- Carries one motor of a racing quadcopter. The same piece must serve all four corners.
- Datum: centre of the aircraft, measured outward along the arm.
- Root: clamped between two flat plates that reach 38.5 mm out, by M3 screws at 12 and 33 mm. A stop block's face stands at 8.3 mm. The neighbouring arms lie 84.5° and 95.5° away.
- A screw head 5.7 mm across hangs 1.65 mm down from the upper plate at 21.5 mm, 1 mm to one side or the other depending on the corner.
- Motor: axis at 111.5 mm, bell 27.5 mm across, four M3 threads 3.5 mm deep on a 16 mm circle at 45°. The M3 × 10 screws come from below through a 2 mm skid. The motor's central foot screw, head 5.6 mm, must stay within reach.
- A foam foot, 20 × 10 mm, sticks underneath at 80 mm.
- Load: 50 N upward at the motor without permanent bend; frequent crashes.
- As light as the load allows.
- 12,000 a year.

The landing load bends the arm upward, and every gram counts four times. I take 7075-T6, 5 mm thick, so that the motor screws enter their threads by 3 mm.

The shank is 12 mm wide. Pockets 4 mm deep from below leave a 1 mm skin on two ribs. At 52 mm out, 50 N × 59.5 mm over 23 mm³ gives 130 MPa, against a yield near 500. A through slot at 81 mm takes out more metal where the moment is smaller.

A root slot 8.2 mm wide clears the hanging screw head on either side of the centreline, so one arm fits every corner. A 7 mm hole reaches the motor's foot screw.

Beyond the motor, two lobes reach 18.3 mm past its axis. The bell reaches 13.75, so a broad, low obstacle off the arm's end meets the lobes before the bell. A post under 12 mm thick can still enter the notch between the lobes, whose floor lies 13.3 mm from the axis, and strike the bell first. At the sides the bell stands 3 mm beyond the arm, unguarded.

The arm is milled from below, turned over, cut out and given a 0.4 mm chamfer. Pocket corners of 2.1 mm radius suit a 4 mm cutter.

CAD program (FreeCAD, mm):

```python
"""Arm."""

import math
import FreeCAD as App
import Part
from FreeCAD import Vector

MOTOR_X, MOTOR_Y = 82.5, 75
ARM_REACH = math.hypot(MOTOR_X, MOTOR_Y)
ARM_T = 5
M3_CLEAR = 3.3
ARM_ROOT, ARM_HALF, ARM_EDGE = 8.5, 6, 0.4
ARM_SCREWS = (12, 33)
ARM_OUTLINE = [(ARM_ROOT, 4.5, 1.5), (16, 7, 10), (36, 7, 60), (50, ARM_HALF, 60), (ARM_REACH - 18, ARM_HALF, 12), (ARM_REACH - 8, 12, 6), (ARM_REACH + 2, 10.5, 12),
               (ARM_REACH + 15, 15, 4), (ARM_REACH + 19.5, 8, 4), (ARM_REACH + 11, 0, 5)]
MOTOR_PCD, SHAFT_HOLE = 16, 7  # four M3 on 16 mm: the standard face of 22xx motors
ROOT_SLOT = (21.5, 13, 8.2)  # u, length, width: room for the hanging screw's head and its hexagon key
WIRE_SLOT = (81, 21, 5.6)  # right through, above the foam foot
POCKET_DEPTH, POCKET_R = 4, 2.1  # pockets in the underside bring the arm near the mass of a carbon one
SHANK_POCKET = [(38.5, 3.3), (55, 3.9), (69, 3.9)]
NECK_POCKET = [(-18, 4.6), (-8.7, 9.6)]  # this one and the next three from the motor's axis
AXIAL_POCKET, CROSS_POCKET = [(-17, 2.8), (10, 2.8)], [(-2.8, 9.2), (2.8, 9.2)]
LOBE_POCKET = [(8.6, 11.1), (14.3, 13.1), (17.6, 8.3), (8.6, -0.2)]


def outline(corners, radius=0):
    """A face through corners (x, y) or (x, y, radius)."""
    points = [Vector(c[0], c[1], 0) for c in corners]
    arcs = []
    for i, corner in enumerate(corners):
        r = corner[2] if len(corner) > 2 else radius
        p = points[i]
        back = (points[i - 1] - p).normalize()
        ahead = (points[(i + 1) % len(points)] - p).normalize()
        half = back.getAngle(ahead) / 2
        reach = r / math.tan(half)
        middle = p + (back + ahead).normalize() * (r / math.sin(half) - r)
        arcs.append((p + back * reach, middle, p + ahead * reach))
    edges = []
    for i, (start, middle, end) in enumerate(arcs):
        edges.append(Part.Arc(start, middle, end).toShape())
        edges.append(Part.LineSegment(end, arcs[(i + 1) % len(arcs)][0]).toShape())
    return Part.Face(Part.Wire(edges))


def slot(u, length, width):
    """A face with round ends, along x and centred on (u, 0)."""
    r = width / 2
    x0, x1 = u - length / 2 + r, u + length / 2 - r
    return Part.Face(Part.Wire([
        Part.LineSegment(Vector(x0, -r, 0), Vector(x1, -r, 0)).toShape(),
        Part.Arc(Vector(x1, -r, 0), Vector(x1 + r, 0, 0), Vector(x1, r, 0)).toShape(),
        Part.LineSegment(Vector(x1, r, 0), Vector(x0, r, 0)).toShape(),
        Part.Arc(Vector(x0, r, 0), Vector(x0 - r, 0, 0), Vector(x0, -r, 0)).toShape(),
    ]))


def about_x(half):
    return half + [(x, -y, *rest) for x, y, *rest in reversed(half) if y]


def polar(r, angle):
    return r * math.cos(math.radians(angle)), r * math.sin(math.radians(angle))


MOTOR_HOLES = [polar(MOTOR_PCD / 2, 45 + 90 * k) for k in range(4)]
ARM_POCKETS = [about_x(SHANK_POCKET), *([(ARM_REACH + x, y) for x, y in pocket] for pocket in (about_x(NECK_POCKET), about_x(AXIAL_POCKET), about_x(CROSS_POCKET), LOBE_POCKET, [(x, -y) for x, y in LOBE_POCKET]))]

arm = outline(about_x(ARM_OUTLINE)).extrude(Vector(0, 0, ARM_T))
arm = arm.makeChamfer(ARM_EDGE, [e for e in arm.Edges if e.CenterOfMass.z > ARM_T - 0.01])
for pocket in ARM_POCKETS:
    arm = arm.cut(outline(pocket, POCKET_R).extrude(Vector(0, 0, POCKET_DEPTH)))
for u, length, width in (ROOT_SLOT, WIRE_SLOT):
    arm = arm.cut(slot(u, length, width).extrude(Vector(0, 0, ARM_T)))
for x, y in [(s, 0) for s in ARM_SCREWS] + [(ARM_REACH + x, y) for x, y in MOTOR_HOLES]:
    arm = arm.cut(Part.makeCylinder(M3_CLEAR / 2, ARM_T + 2, Vector(x, y, -1)))
arm = arm.cut(Part.makeCylinder(SHAFT_HOLE / 2, ARM_T + 2, Vector(ARM_REACH, 0, -1)))

result = arm.removeSplitter()
Part.show(result)
```
